- An insulating shroud for the contact blade of a plug-in capillary array, live at up to 15 kV.
- Datum: the mouth of the socket that the blade enters.
- Blade: 2.8 mm wide, 0.76 mm thick, reaching 70 mm into the socket. Its last 10 mm must stay bare for contact.
- Socket: rubber-lined bore, 7 mm, 60 mm deep. Beyond it a slot takes only the blade.
- On the array side, a 7.1 mm hole, 2.5 mm deep, receives the shroud, which stays with the array.
- From the socket's mouth to the nearest earthed metal the surface path is at least 40 mm. The whole path from bare blade to earth must be 100 mm or more.
- The oven around it reaches 65 °C. Arrays are changed by hand.
- 500 a year.

Of the 100 mm surface path, 40 mm already lies outside the socket, so the shroud has to supply 60 mm inside it. That is also the most it can have, since the blade's last 10 mm must stay bare. With 2.5 mm bonded into the array's hole, the length is 62.5 mm.

The outside is 7 mm, to fit closely in the rubber lining. The socket's bore is 7 mm too, so nothing squeezes the rubber and a thin air path may stay along the surface. The 100 mm is counted along that surface and needs no seal there. The shroud's own bore is 3 mm, 0.2 mm over the blade's width, which leaves a 2 mm wall. That is stiff enough to guide the thin blade while a user pushes the array home.

Polycarbonate insulates, is tough and stays firm at 65 °C. The shape is a plain tube, so it is cut to length from tube and tumbled to take off the burrs. A mould would add nothing at 500 a year.

The part in OpenSCAD (millimetres):

```openscad
// Header sleeve. z = 0 is its end in the array; the socket's mouth is at z = 2.5, and z points into the socket.

$fn = 96;

SLEEVE = 7;
SLEEVE_Z = [-2.5, 60];
BLADE = 2.8;

length = SLEEVE_Z[1] - SLEEVE_Z[0];
bore = BLADE + 0.2;
eps = 0.01;

difference() {
    cylinder(d = SLEEVE, h = length);
    translate([0, 0, -eps])
        cylinder(d = bore, h = length + 2 * eps);
}
```
